A robot's battery pack must not slide lengthwise on its tray when the robot brakes or bumps a wall. One of these stands at each end of the pack.

Measured from the stop's face toward the pack, and from the tray's top:
- The pack's end is 4 mm away. The pack is 160 mm wide and stands on a 6 mm mat.
- A foam cushion, 96 mm long, 16 high and 6 thick, is glued to the face with its middle 14 mm up.
- Two M4 threads in the tray lie 15 mm behind the face, 70 mm apart.
- The tray's edge lies 27 mm behind the face at one end of the pack and 25 mm at the other.

The 6 kg pack presses with 15 N in normal braking; allow 100 N for a bump. One stop comes off to change the pack. Needed: 3,000 a year.

This is a plain angle: one leg for the cushion, the other for the screws. It is laser cut from 2 mm steel S235, bent once and zinc plated.

The face is 100 mm wide and 24 mm high. The cushion covers 96 mm of that width and reaches from 6 to 22 mm up, so all of it is backed and it meets the pack above the mat.

The foot points away from the pack. Its two 4.5 mm holes stay open to a driver with the pack in place, and its 24 mm length ends at least 1 mm short of the tray's edge.

In a bump, 100 N acts 14 mm above the tray, about 13 mm above the middle of the foot's sheet. The bend sees 1,300 N mm on a 100 × 2 mm section: 20 MPa. That is far below the steel's yield of 235 MPa.

CAD program (FreeCAD, mm):

```python
"""Battery stop."""

import math

import FreeCAD as App
import Part
from FreeCAD import Vector


def pair(x, y):
    """A place and its twin on the right."""
    return [(x, y), (x, -y)]


CLEAR = {2.5: 2.9, 3: 3.4, 4: 4.5, 5: 5.5, 6: 6.6}  # ISO 273 medium
ANGLE_T = 2
ANGLE_LEG = 24
ANGLE_HOLE = 15
BATTERY_STOP_W = 100


def bent_angle(leg, thickness, ys):
    """Sheet angle bent about y with an inner radius of one thickness."""
    start, end = ys
    inner = thickness
    outer = 2 * thickness
    diagonal = math.sqrt(0.5)

    def point(x, z):
        return Vector(x, start, z)

    def line(a, b):
        return Part.LineSegment(point(*a), point(*b)).toShape()

    def bend(a, radius, b):
        middle = outer - radius * diagonal
        return Part.Arc(point(*a), point(middle, middle), point(*b)).toShape()

    section = Part.Wire([
        line((0, leg), (0, outer)),
        bend((0, outer), outer, (outer, 0)),
        line((outer, 0), (leg, 0)),
        line((leg, 0), (leg, thickness)),
        line((leg, thickness), (outer, thickness)),
        bend((outer, thickness), inner, (thickness, outer)),
        line((thickness, outer), (thickness, leg)),
        line((thickness, leg), (0, leg)),
    ])
    return Part.Face(section).extrude(Vector(0, end - start, 0))


BATTERY_STOP_HOLES = pair(ANGLE_HOLE, 35)

stop = bent_angle(ANGLE_LEG, ANGLE_T, (-BATTERY_STOP_W / 2, BATTERY_STOP_W / 2))
for x, y in BATTERY_STOP_HOLES:
    stop = stop.cut(Part.makeCylinder(CLEAR[4] / 2, ANGLE_T + 2, Vector(x, y, -1)))

result = stop
Part.show(result)
```
